At the end of a prosthetic middle finger, this segment has to carry 0.5 kg on its pad, 11.5 mm beyond its joint axis, under a latex glove. It is 23 mm long from that axis. The segment before it is 14 mm wide and 14.5 mm thick, 6 mm of that behind the axis, and has two round cheeks of 3 mm radius, 7.2 mm apart. They turn on a 2 × 14 mm grooved pin, which this piece must grip. The bend is 68°, with a stop at each end. The 0.8 mm tendon comes in 3.6 mm before the axis and is tied off here with a 3.2 mm knot; it pulls 52 N, and 157 N at stall. An elastic ring of 1.2 mm cord on the back returns the joint. We build 30 a year.

The pad's load gives 4.9 N × 11.5 mm = 56 N mm about the joint, which the tendon balances with about 16 N on its 3.6 mm arm. The harder task is anchoring the line, at 52 N and at the 157 N of a stall. I let the line's slot, 1.6 × 1.4 mm, end in a 3.8 mm well that is open at the fingertip. The knot drops in from outside and bears on 5.8 mm² of shoulder: 9 MPa at 52 N and 27 MPa at stall, about half of the 50 MPa or so at which PLA yields.

With half of the 68° bend on each side, the bevel is 34.5° and only 5.8 mm long, so most of the palm side remains as pad. The body is 13 mm wide and 14.5 mm thick, flat behind and round in front, and its last 8 mm round off so that the glove slides on. The nail side has a 2 mm chamfer.

A 6.7 mm tongue runs between the cheeks with 0.25 mm to each side. The piece is printed in PLA on its back, and the pin's hole is drilled to 2 mm.

The model, in FreeCAD:

```python
"""Long tip."""

import math
import FreeCAD as App
import Part
from FreeCAD import Vector

BACK = 6  # joint axis to the back
EDGE = 1.2  # chamfer along the back
BEVEL_PLAY = 0.5  # degrees on each bevel: the two of a joint meet one degree past its range
JOINT_R, JOINT_PLAY = 3, 0.25  # each segment's round tongue lies between two round cheeks of the piece before it
JOINT_FLAT = 60  # degrees of both that face the printer's bed are cut to a slope, which needs no support
HINGE_PIN_D = 2
HOOK_W, CORD_PLAY, HOOK_LEAN = 4, 0.4, 0.25  # the elastic ring's hook and groove, and the slope that keeps it in
TENDON_D, SLOT_W, SLOT_H, MOUTH_R = 0.8, 1.6, 1.4, 3  # the line, its slot and the round mouths that it slides over
KNOT_WELL_D = 3.8
KNOT_WELL_L = 6.5
TIP = [(8, 1, 1), (4.5, 0.95, 0.9), (2, 0.8, 0.7), (0, 0.55, 0.45)]  # from the end, share of width, share of thickness
width, length, nail = 13, 23, 2
full, arm, front, cord, hook = 68, 3.6, 8.5, 1.2, 2.8  # the hinge

run = math.tan(math.radians(full / 2 + BEVEL_PLAY))  # the slope of the two bevels that close the joint
fork_gap = HOOK_W / 2 + cord + CORD_PLAY  # half the gap between the joint's cheeks. The elastic ring lies in it, on the tongue.
X = Vector(1, 0, 0)


def across(edges, half):
    """A profile in the YZ plane, extruded to both sides."""
    face = Part.Face(Part.Wire(edges))
    face.translate(X * -half)
    return face.extrude(X * (2 * half))


def segment_wire(wide=1.0, thick=1.0, z=0.0):
    """Flat on the back, round on the palm side."""
    half, depth = width / 2 * wide, (BACK + front) * thick
    mid = BACK - depth + width / 2 * thick
    points = [
        Vector(half, mid, z),
        Vector(half, BACK - EDGE, z),
        Vector(half - EDGE, BACK, z),
        Vector(EDGE - half, BACK, z),
        Vector(-half, BACK - EDGE, z),
        Vector(-half, mid, z),
    ]
    edges = [Part.makeLine(a, b) for a, b in zip(points, points[1:])]
    ellipse = Part.Ellipse(Vector(0, mid, z), half, width / 2 * thick)
    edges.append(ellipse.toShape(math.pi, 2 * math.pi))
    return Part.Wire(edges)


def tip_loft():
    """The rounded end, with a truly plane back."""
    tip = Part.makeLoft([segment_wire(wide, thick, length - short) for short, wide, thick in TIP], True, False, False, 8)
    back = max(tip.Faces, key=lambda f: f.CenterOfMass.y)
    tip = tip.fuse(back.extrude(Vector(0, 1, 0)))
    return tip.cut(Part.makeBox(2 * width, 3, length, Vector(-width, BACK, 5)))


def bevel():
    """What is cut from the palm side of a segment's end, so that the joint can close. The two bevels are its stop."""
    points = [Vector(0, 0, 0), Vector(0, -16, 0), Vector(0, -16, 16 * run), Vector(0, 0, 0)]
    return across(Part.makePolygon(points).Edges, 10)


def line_slot():
    """A flat slot for the line. Where its front wall would break out of the bevel, it swings round to meet that bevel square."""
    y0 = TENDON_D / 2 - arm - SLOT_H
    y1, end = y0 + SLOT_H, length - KNOT_WELL_L + 1
    out, inward = Vector(0, -run, -1).normalize(), Vector(0, 0, 1)
    turn = math.atan(run)
    reach = MOUTH_R * math.tan(turn / 2)
    corner = Vector(0, y0, -y0 * run) + inward * (reach / math.cos(turn))
    middle = corner + (out + inward).normalize() * (MOUTH_R / math.cos(turn / 2) - MOUTH_R)
    mouth = Part.Arc(corner + out * reach, middle, corner + inward * reach).toShape()
    points = [
        corner + inward * reach,
        Vector(0, y0, end),
        Vector(0, y1, end),
        Vector(0, y1, -1),
        corner + out * (reach + 0.3),
        corner + out * reach,
    ]
    return across([mouth] + Part.makePolygon(points).Edges, SLOT_W / 2)


def ring_groove():
    """A horseshoe in the back, beyond the joint. What stands inside it is the ring's hook, and leans away from the joint."""
    turn, deep = hook - HOOK_LEAN * cord / 2, BACK - JOINT_R
    outer, inner, low = fork_gap, HOOK_W / 2, -2

    def point(x, z):
        return Vector(x, JOINT_R, z)

    edges = [
        Part.makeLine(point(outer, low), point(outer, turn)),
        Part.Arc(point(outer, turn), point(0, turn + outer), point(-outer, turn)).toShape(),
        Part.makeLine(point(-outer, turn), point(-outer, low)),
        Part.makeLine(point(-outer, low), point(-inner, low)),
        Part.makeLine(point(-inner, low), point(-inner, turn)),
        Part.Arc(point(-inner, turn), point(0, turn + inner), point(inner, turn)).toShape(),
        Part.makeLine(point(inner, turn), point(inner, low)),
        Part.makeLine(point(inner, low), point(outer, low)),
    ]
    return Part.Face(Part.Wire(edges)).extrude(Vector(0, 1, HOOK_LEAN) * (deep + 1))


def lug(half):
    """The tongue round the joint's axis, which stands before its piece and runs into it."""

    def point(degrees):
        a = math.radians(degrees)
        return Vector(0, JOINT_R * math.cos(a), JOINT_R * math.sin(a))

    start, root, top = point(-JOINT_FLAT), point(-240), point(0)
    edges = [
        Part.makeLine(top, start),
        Part.Arc(start, point(-150), root).toShape(),
        Part.makeLine(root, top),
    ]
    return across(edges, half)


tongue = fork_gap - JOINT_PLAY

piece = Part.Face(segment_wire()).extrude(Vector(0, 0, length - TIP[0][0]))
piece = piece.fuse(tip_loft()).removeSplitter()

side = nail * math.sqrt(2)
notch = Part.makeBox(width, side, side, Vector(-width / 2, -side / 2, -side / 2))
notch.rotate(Vector(0, 0, 0), X, 45)
notch.translate(Vector(0, BACK, length))
piece = piece.cut(notch)

tip_knot_y = (TENDON_D - SLOT_H) / 2 - arm
piece = piece.cut(Part.makeCylinder(KNOT_WELL_D / 2, KNOT_WELL_L, Vector(0, tip_knot_y, length - KNOT_WELL_L)))
piece = piece.cut(bevel())
piece = piece.cut(line_slot())
piece = piece.cut(ring_groove())

for side in (-1, 1):  # the beds of the cheeks that it lies between
    piece = piece.cut(Part.makeCylinder(JOINT_R + JOINT_PLAY, width / 2, X * (side * tongue), X * side))

piece = piece.fuse(lug(tongue)).removeSplitter()
piece = piece.cut(Part.makeCylinder(HINGE_PIN_D / 2, width, X * (-width / 2), X))

result = piece.removeSplitter()
Part.show(result)
```
